Under the crate scale of a field robot a cross bar with a stop bolt at each end catches the cradle before an off-centre crate harms the load cell, and this part carries that bar on the main beam. The beam is a 50.8 mm square tube with a 3.2 mm wall; the bar, a flat tube 50.8 wide and 25.4 high, lies square across it, held by two M6 bolts 14 mm either side of the beam's centre line. The cradle's undersides lie 59.4 mm above the beam, and between them and the bar must fit a 3 mm nut, a 4 mm bolt head, a 5 mm gap and about 2 mm for setting. At worst 490 N press on one stop, 265 mm out; 150 a year, outdoors.

The height follows from the stack: 59.4 - 25.4 - 3 - 4 - 5 - 2 = 20 mm.

A load on one stop tips the bar with 490 × 0.265 = 130 N m. If the spacer ended between the beam's side walls, it would press that into a 3.2 mm top wall. So it is 56 mm long across the beam and 51 mm along it, which puts it over the beam's side walls and under the bar's. Tipping about the beam's edge, the far bolt then takes about 3 kN, which an M6 can hold.

A solid block of aluminium plate does this without ribs. It is laser-cut from 20 mm 5052, with 3 mm corners. Its two 6.6 mm holes are drilled, as a laser leaves such deep, narrow holes rough and tapered.

The model, in CadQuery:

```python
"""Overload spacer."""

import cadquery as cq

CLEAR = {3: 3.4, 3.5: 4, 4: 4.5, 5: 5.5, 6: 6.6, 8: 9}
CELL_SPACER = (51, 56)  # along the beam, across it; reaches over the beam's side walls and under the bar's
YOKE_BOLT = 14
OVERLOAD_SPACER = 20

OVERLOAD_FIXED = [(0, -YOKE_BOLT), (0, YOKE_BOLT)]

spacer = (
    cq.Workplane("XY")
    .rect(*CELL_SPACER)
    .extrude(OVERLOAD_SPACER)
    .edges("|Z")
    .fillet(3)
    .cut(
        cq.Workplane("XY")
        .pushPoints(OVERLOAD_FIXED)
        .circle(CLEAR[6] / 2)
        .extrude(OVERLOAD_SPACER)
    )
)

result = spacer
```
